- Main frame and outer cover of a 141 g toy quadcopter; 120,000 a year.
- Datum: craft centre, at the plane where a lower shell closes it from below.
- Four vertical rotor shafts at x, y = ±90 mm. Each drive points outward at 53° from the x axis.
- Each drive needs a level deck 13 mm up. A cap passes through it from below: 17.4 mm round at the shaft, joined to 16 mm round at the motor, 10.5 mm inboard.
- Each drive's carrier is screwed up against the shell 1.1 mm above datum, at two points 3.2 mm inboard of the shaft and 14 mm to either side.
- The same screws hold a cage under each drive. Its flange is 33.3 mm round, centred 3.2 mm inboard of the shaft, with its top 0.2 mm above datum.
- A guard sits on each deck. It has a 1.4 mm tapping screw 11.6 mm outboard of the shaft, and two 1.8 mm pegs 2 mm outboard and 12.6 mm to either side.
- A 44 x 40 mm circuit board lies near the centre; its wires reach 25 mm up. Two motor wires, 0.8 mm each, run to every drive.
- The shell also backs parts that lie in the lower shell: four LED boards at x = ±63, y = ±56.5 mm, tops 0.65 mm below datum; the power switch at y = 52.1 mm, top 2.2 mm above datum; the camera's socket at y = -35 mm, top 4.7 mm above datum.
- Landings push up through the lower shell's edge, 1 mm above datum, at x = ±42, y = 10 mm.
- Blades sweep 68 mm round each shaft, no lower than 31 mm up.
- Full lift is 0.6 N a rotor, plus knocks against walls.

The four shafts must stay parallel through knocks, so I make canopy, arms and drive housings as one piece and have no joints at the arm roots. It is moulded in PP, which is light and tough, with a 0.7 mm skin.

The arms are channels that deepen from about 10 mm at the drives to 18 mm at the body, as the bending grows. A 4 mm blend spreads the load where they meet the body. The lower shell closes them into boxes through 12 cored bosses. Two arched ribs cross each arm; a slot in each rib grips the two motor wires side by side. It is 1.5 mm wide where they lie, and the pair is 1.6 mm. A slot cut to the pair's own width would open to 1.62 mm there with its draft, and wouldn't grip them.

Each drive sits in a drum of 35 mm, 13 mm high. Its deck has an opening 0.1 mm larger all round than the cap, so the cap's flange can be trapped underneath. Two bosses take the carrier's screws, and slots let warm air out. The canopy rises to 32 mm in the middle, between the blades' circles, which clears the wires. Everything inside draws downward, so the shell needs no slides.

The four ribs over the LED boards pass the rim and reach 0.55 mm below datum, which leaves 0.1 mm above the boards. If they ended at the rim, as the skin does, they would leave 0.65 mm, and the boards could rattle.

The model, in build123d:

```python
"""Upper shell. Heights count from the ground under the craft, so the brief's datum is at z = 67 (RIM). The nose points to -y, and the craft's left is +x."""

import math
from bisect import bisect
from functools import cache
from itertools import accumulate
from build123d import *

BASE = (Align.CENTER, Align.CENTER, Align.MIN)
SKIN = 0.7  # upper shell
THIN = 0.7  # ribs
DRAFT = 1
SPACING = 180
CORNERS = [(1, -1), (1, 1), (-1, 1), (-1, -1)]
POD_TURN = 53  # pods and guards point this far from the x axis
SCREW_L = 5
PILOT_D = 1.1
BOSS_D = 2.8
RIM = 67
BLEND = 4
FUSELAGE = [(RIM, 35, -45, 58, 0), (74, 34.5, -44.5, 57, 0), (81, 33, -41.5, 54, 1), (86.5, 29.5, -36, 48, 2.5), (88, 25.5, -34, 43, 3),
            (91, 24.5, -28, 41, 3), (95.5, 21, -13, 35, 2.5), (98.5, 12, 1, 26, 0.4), (99, 1, 12.5, 15, 0)]
EGG = 0.14  # the contours are this much fuller behind than ahead
WING = [(99, -80, 81, -91, 77), (84, -62, 64, -71, 79.4), (68, -42, 45, -54.5, 82.5), (54, -26, 27, -43.5, 84), (43.5, -12, 8, -29, 85),
        (38.5, 0, 4, 0, 85.5),
        (43.5, 12, 8, 33, 85.5), (54, 26, 26, 48, 85), (68, 42, 44, 57.5, 83.5), (84, 62, 64, 72.5, 79.6), (99, 80, 81, 91, 77)]
ARM_SIDE = [(0, 0), (0.03, 0.3), (0.07, 0.6), (0.16, 0.77), (0.33, 0.93), (0.5, 0.99)]  # flank and bevel: inward and upward, in heights
STRAKE = [(74, 0.5), (74.3, 0.5), (74.6, 0.5), (74.9, 0.5), (75.2, 0.4), (75.5, -0.1)]  # on both flanks, from the pod inward: height, stand-off
WING_SECTIONS = 21
FRAMES = [(2, 72), (5, 75.5)]  # an arm's ribs and screws: the section, counted from the pod, and the height of the joint
FRAME_FOOT, FRAME_DEPTH, LEAD_SLOT_X = RIM + 0.25, 2.9, 3.3
ROOT_SCREWS, ROOT_JOINT = [(s * x, y) for s in (1, -1) for x, y in ((31, -20), (22, 37))], 77.5
DRUM_R, DRUM_X, DECK = 17.5, -3.2, 80
VENT_TURN, VENT_R = 58, 12.9
SEAM_R, SEAM_W, SEAM_DEPTH = 15.2, 0.6, 0.15  # the ring round the deck
NOTCH_X, NOTCH_W, NOTCH_DEPTH = 13.5, 2.4, 1  # in the deck's outboard edge
EAR_Y = 14  # screws of cage and carrier, on the drum's cross axis
SEAT_TURNS = (35, -35, 122, -122)  # ribs in the drum that the cage's flange bears on
TOWER = [(8.7, DECK - SKIN), (8.5, 87), (7.9, 87.3), (7.3, 91), (5.9, 91.3), (5.2, 94)]  # radius, height
HUMP_R = 8
CORELESS_MOTOR_WIRE = 0.8  # lead diameter over its sleeve
LEAD_PINCH = 0.12  # how much narrower than a pair of leads the ribs' slots are at their closed end; 0.1 where the leads lie
SLIDE_SWITCH_H = 4.5  # body height, along the lever
MODULE = 0.3
PINION_TEETH = 10
WHEEL_TEETH = 60
CENTRES = MODULE * (PINION_TEETH + WHEEL_TEETH) / 2
FLANGE_TOP = RIM + 0.2
EAR_TOP = FLANGE_TOP + 0.9
GUARD_BOSS_X = 11.6
GUARD_SEAT = DECK + 1.2
PEG_X = 2
PEG_Y = 12.6
PEG_D = 1.8
FLOOR = 64
FLOOR_TOP = FLOOR + THIN
TRAY = [(0.95, RIM + 1), (1.2, 65.5), (2.8, FLOOR)]
SWITCH_Y, SWITCH_Z = 52.1, FLOOR_TOP + SLIDE_SWITCH_H
BELLY_SOCKET_Y = -35
BACKING_X, BACKING_L = 2.45, 12  # two ribs of the nose stand over this socket's ends, beside its leads
LAMP_AT = (63, 56.5)
LAMP_TURN = 44
LENS_T = 0.85
LED_BOARD = (26, 5.4, 0.8)
LED_BOARD_TOP = FLOOR_TOP + LENS_T + LED_BOARD[2]
PICOBLADE_FREE = (5.8, 3.4, 7, 1.25, 9.6)
SKID_SCREWS = (0, 16)
HOOK_Y = 6
HOOK_TOE = 2.2
SKID_FLANGE = 1.2
PODS = [Location((sx * SPACING / 2, sy * SPACING / 2, 0), (0, 0, sy * (90 - sx * (90 - POD_TURN)))) for sx, sy in CORNERS]
LAMPS = [Location((sx * LAMP_AT[0], sy * LAMP_AT[1], 0), (0, 0, sy * (90 - sx * (90 - LAMP_TURN)))) for sx, sy in CORNERS]
EARS = [(DRUM_X, s * EAR_Y) for s in (1, -1)]
BELLY_SOCKET_TOP = FLOOR_TOP + PICOBLADE_FREE[2]
SKID_RIBS = [SKID_SCREWS[0], HOOK_Y + SKID_FLANGE + HOOK_TOE + 0.7, SKID_SCREWS[1]]


def both(x, y):
    return [(x, y), (-x, y)]


def cone(x, y, z, d, to, draft=0.6):
    """A boss or pin that is d across at height z, and widens by its draft toward the height to."""
    return Solid.make_cone(d / 2, d / 2 + abs(to - z) * math.tan(math.radians(draft)), abs(to - z), Plane((x, y, z), z_dir=(0, 0, to - z)))


def pin(x, y, z, d, to):
    return Solid.make_cylinder(d / 2, abs(to - z), Plane((x, y, z), z_dir=(0, 0, to - z)))


def boss(x, y, z, to):
    """A boss for a tapping screw from its mouth at height z, cored all the way."""
    return cone(x, y, z, BOSS_D, to, 0.5) - cone(x, y, to, PILOT_D - 0.1, z, 0.5)


def rounded(points, radius):
    """A closed outline through the points, with round corners."""
    face = Face(Wire.make_polygon(points))
    return face.fillet_2d(radius, face.vertices()).outer_wire()


def wedge(x, y, z, w, l, to, draft=DRAFT, radius=0.0):
    """A rib or pocket that is w by l at height z, and widens by its draft toward the height to."""
    def outline(height, more):
        corners = [(x + sx * (w / 2 + more), y + sy * (l / 2 + more), height) for sx, sy in CORNERS]
        return rounded(corners, radius + more) if radius else Wire.make_polygon(corners)
    return Solid.make_loft([outline(z, 0), outline(to, abs(to - z) * math.tan(math.radians(draft)))], ruled=True)


def faired(rows, count):
    """count rows at even steps along a fair curve that begins and ends on the given rows and is drawn toward the others."""
    rows = [tuple(2 * a - b for a, b in zip(rows[0], rows[1])), *rows, tuple(2 * a - b for a, b in zip(rows[-1], rows[-2]))]
    weights = lambda t: ((1 - t) ** 3, 3 * t ** 3 - 6 * t * t + 4, -3 * t ** 3 + 3 * t * t + 3 * t + 1, t ** 3)
    fine = [tuple(sum(w * v for w, v in zip(weights(k / 50), column)) / 6 for column in zip(*rows[i:i + 4]))
            for i in range(len(rows) - 3) for k in range(50)] + [rows[-2]]
    run = [0, *accumulate(math.dist(a, b) for a, b in zip(fine, fine[1:]))]
    spots = [(min(bisect(run, s), len(run) - 1), s) for s in (run[-1] * k / (count - 1) for k in range(count))]
    return [tuple(b + (a - b) * (run[i] - s) / (run[i] - run[i - 1]) for a, b in zip(fine[i - 1], fine[i])) for i, s in spots]


def heading_at(points, i, closed=False):
    """The way a row of points runs at its point i."""
    after, before = ((i + 1) % len(points), i - 1) if closed else (min(i + 1, len(points) - 1), max(i - 1, 0))
    return (points[after] - points[before]).normalized()


def ring(points):
    return Wire([Edge.make_spline(points, periodic=True, parameters=list(range(len(points) + 1)))])


def fuselage_contours():
    turns = [(math.sin(k * math.pi / 10), -math.cos(k * math.pi / 10)) for k in range(20)]
    return [[Vector(w * s * (1 + EGG * c), (front + rear) / 2 + c * (rear - front) / 2, z + rise * c) for s, c in turns]
            for z, w, front, rear, rise in faired(FUSELAGE, 26)]


def fuselage(wall=0.0):
    """Nose, hump and canopy; with wall, the room inside them, which runs past the rim."""
    rows = fuselage_contours()
    if wall:
        ribs = list(zip(*rows))
        rows = [[p - heading_at(row, i, True).cross(heading_at(ribs[i], k)).normalized() * wall for i, p in enumerate(row)] for k, row in enumerate(rows)]
        rows[0] = [Vector(p.X, p.Y, RIM - 0.3) for p in rows[0]]
        rows[-1] = [Vector(p.X, p.Y, FUSELAGE[-1][0] - wall) for p in rows[-1]]
    return Solid.make_loft([ring(row) for row in rows])


@cache
def wing_sections():
    rows = []
    for x0, y0, x1, y1, top in faired(WING, WING_SECTIONS):
        outer, inner, up = Vector(x0, y0, RIM), Vector(x1, y1, RIM), Vector(0, 0, top - RIM)
        across = (inner - outer).normalized() * up.Z
        near, far = ([rim + across * way * a + up * b for a, b in ARM_SIDE] for rim, way in ((outer, 1), (inner, -1)))
        rows.append(near + [near[-1] + (far[-1] - near[-1]) * f + up * (1 - ARM_SIDE[-1][1]) for f in (0.2, 0.5, 0.8)] + far[::-1])
    return rows


def wing(wall=0.0):
    """The left pair of arms; with wall, the room inside them, which runs past the rim."""
    rows = wing_sections()
    if wall:
        ribs, outer, rows = list(zip(*rows)), rows, []
        for k, row in enumerate(outer):
            square = Vector(0, 0, 1).cross(row[-1] - row[0]).normalized()
            inward = [heading_at(row, i).cross(heading_at(ribs[i], k)).normalized() for i in range(len(row))]
            inward = [n - square * n.dot(square) for n in inward]
            points = [p + n * (wall / n.dot(n)) for p, n in zip(row, inward)]
            rows.append([Vector(p.X, p.Y, RIM - 0.3) if i in (0, len(row) - 1) else p for i, p in enumerate(points)])
    steps = [0, *accumulate((1, 1, 0.8, 1, 0.8, 0.8, 1, 1, 0.8, 0.8, 1, 0.8, 1, 1))]
    return Solid.make_loft([Wire([Edge.make_spline(row, parameters=steps), Edge.make_line(row[-1], row[0])]) for row in rows])


def strakes():
    """The ridges along the flanks of the left arms. Their faces run straight down into the flanks."""
    rows, ridges = wing_sections(), []
    for arm in (rows[1:], rows[-2::-1]):
        for way in (1, -1):
            sections = []
            for row, (z, proud) in zip(arm, STRAKE):
                rim, low, high, *_, other = row[::way]
                out, at = (rim - other).normalized(), low + (high - low) * ((z - low.Z) / (high.Z - low.Z))
                corners = [(-1, 0.3), (proud, -0.1), (proud + 0.08, RIM + 0.5 - z), (-1, RIM + 0.5 - z)]
                sections.append(Wire.make_polygon([at + out * a + Vector(0, 0, b) for a, b in corners]))
            ridges.append(Solid.make_loft(sections))
    return ridges


def arm_frames(sx, sy):
    """An arm's two ribs, from the pod inward: the place, with x across the arm toward its outer rim, the width, and the height of the joint."""
    frames = []
    for k, joint in FRAMES:
        row = wing_sections()[k if sy < 0 else -1 - k]
        outer, inner = (Vector(sx * p.X, p.Y) for p in (row[0], row[-1]))
        frames.append((Location(Plane((outer + inner) / 2, x_dir=outer - inner, z_dir=(0, 0, 1))), (outer - inner).length, joint))
    return frames


def all_frames():
    return [frame for corner in CORNERS for frame in arm_frames(*corner)]


def shell_bosses():
    """Where the lower shell screws on: x, y and the height of the joint."""
    return [(place.position.X, place.position.Y, joint) for place, width, joint in all_frames()] + [(x, y, ROOT_JOINT) for x, y in ROOT_SCREWS]


def pod_outline(more, z):
    """The foot of tower and motor hump."""
    with BuildSketch(Plane.XY.offset(z)) as outline:
        Circle(TOWER[0][0] + more)
        with Locations((-CENTRES, 0)):
            Circle(HUMP_R + more)
    return outline.sketch


def wing_roots(body):
    """The edges in which the arms meet the fuselage."""
    return [e for e in body.edges() if e.center().Z > RIM + 2 and 3 < abs(e.center().X) < SPACING / 4]


@cache
def shell_skin():
    with BuildPart() as drum:
        with Locations((DRUM_X, 0, RIM)):
            Cone(DRUM_R, DRUM_R - 0.25, DECK - RIM, align=BASE)
        fillet(drum.edges().sort_by(Axis.Z)[-1], 0.9)
    with BuildPart() as skin:
        add(fuselage())
        add([wing(), wing().mirror(Plane.YZ)])
        fillet(wing_roots(skin), BLEND)
        add([ridge for left in strakes() for ridge in (left, left.mirror(Plane.YZ))])
        add([pod * drum.part for pod in PODS])
    return skin.part


def drum_fittings():
    """What hangs in a drum: the bosses of cage and guard with their ties, and the ribs that seat the cage's flange."""
    with BuildPart() as fittings:
        for x, y in EARS:
            add(boss(x, y, EAR_TOP, DECK - SKIN / 2))
            add(wedge(x, math.copysign(DRUM_R - 1.25, y), EAR_TOP, THIN, 2.2, DECK, 0.5))
        add(wedge(GUARD_BOSS_X + 1, 0, GUARD_SEAT - SCREW_L - 0.3, BOSS_D + 2, BOSS_D, DECK, 0.6, 1.3))
        add([Location((DRUM_X, 0, 0), (0, 0, turn)) * wedge(DRUM_R - 1.2, 0, FLANGE_TOP, 2.2, THIN, DECK, 0.5) for turn in SEAT_TURNS])
    return fittings.part


def frame_rib(width, joint):
    """An arch across the arm: its feet key into the lower shell's rim, and a slot beside its boss grips the motor's leads."""
    rib = wedge(0, 0, FRAME_FOOT, width + 2, THIN, joint + 10, 0.5) - wedge(0, 0, joint + 2.8, width - 2 * FRAME_DEPTH, 4, RIM - 1, 5)
    return rib.cut(wedge(-LEAD_SLOT_X, 0, joint + 5, 2 * CORELESS_MOTOR_WIRE - LEAD_PINCH, 4, joint, 0.6), pin(0, 0, joint, BOSS_D - 0.5, joint + 11))


def lamp_ribs(to):
    """The ribs that hold the LED boards down, from just above the boards to the height to."""
    return [lamp * wedge(0, 0, LED_BOARD_TOP + 0.1, 2, THIN, to, 0.5) for lamp in LAMPS]


@cache
def shell_room():
    """The hollow of the upper shell, less the bosses and ribs that hang in it."""
    drum, fittings = cone(DRUM_X, 0, DECK - SKIN, 2 * (DRUM_R - SKIN - 0.23), RIM - 0.3, DRAFT), drum_fittings()
    with BuildPart() as room:
        add(fuselage(SKIN))
        add([wing(SKIN), wing(SKIN).mirror(Plane.YZ)])
        fillet(wing_roots(room), BLEND + SKIN)
        add([pod * drum for pod in PODS])
        add([pod * fittings for pod in PODS], mode=Mode.SUBTRACT)
        add([boss(x, y, joint, joint + 9) for x, y, joint in shell_bosses()], mode=Mode.SUBTRACT)
        ribs = [place * frame_rib(width, joint) for place, width, joint in all_frames()]
        ribs += lamp_ribs(86)
        ribs += [wedge(x, y, SWITCH_Z + 0.1, THIN, 8, 90, 0.5) for x, y in both(3.1, SWITCH_Y + 2.8)]  # these take a finger's push on the switch
        ribs += [wedge(x, y, TRAY[0][1] + 0.1, 5, THIN, 84, 0.5) for x, y in both(WING[6][0] - 1.5, SKID_RIBS[1])]  # and these a landing on the skids
        ribs += [wedge(x, y, BELLY_SOCKET_TOP + 0.1, THIN, BACKING_L, 88, 0.5)  # these back the camera's socket while its plug is pushed in
                 for x, y in both(BACKING_X, BELLY_SOCKET_Y + (PICOBLADE_FREE[1] - BACKING_L) / 2)]
        add(ribs, mode=Mode.SUBTRACT)
    return room.part


@cache
def deck_holes():
    with BuildPart() as holes:
        extrude(pod_outline(0.1, DECK - SKIN), amount=SKIN + 0.5)
        add(pin(GUARD_BOSS_X, 0, GUARD_SEAT - SCREW_L - 0.3, PILOT_D, DECK + 0.5))
        add([pin(PEG_X, s * PEG_Y, DECK - SKIN, PEG_D + 0.15, DECK + 0.5) for s in (1, -1)])
        for s in (1, -1):
            add(Rot(0, 0, s * VENT_TURN) * wedge(VENT_R, 0, DECK - SKIN, 1, 3, DECK + 0.5, 3))
        add(wedge(NOTCH_X + 1, 0, DECK - NOTCH_DEPTH, 2, NOTCH_W, DECK + 0.5, 3))
        with BuildSketch(Plane.XY.offset(DECK - SEAM_DEPTH)), Locations((DRUM_X, 0)):
            Circle(SEAM_R + SEAM_W / 2)
            Circle(SEAM_R - SEAM_W / 2, mode=Mode.SUBTRACT)
        extrude(amount=SEAM_DEPTH + 0.5)
    return [pod * holes.part for pod in PODS]


with BuildPart() as shell:
    add(shell_skin())
    add(shell_room(), mode=Mode.SUBTRACT)
    add(deck_holes(), mode=Mode.SUBTRACT)
    add(lamp_ribs(RIM + 1))  # the feet of these ribs, which pass the rim

result = shell.part
```
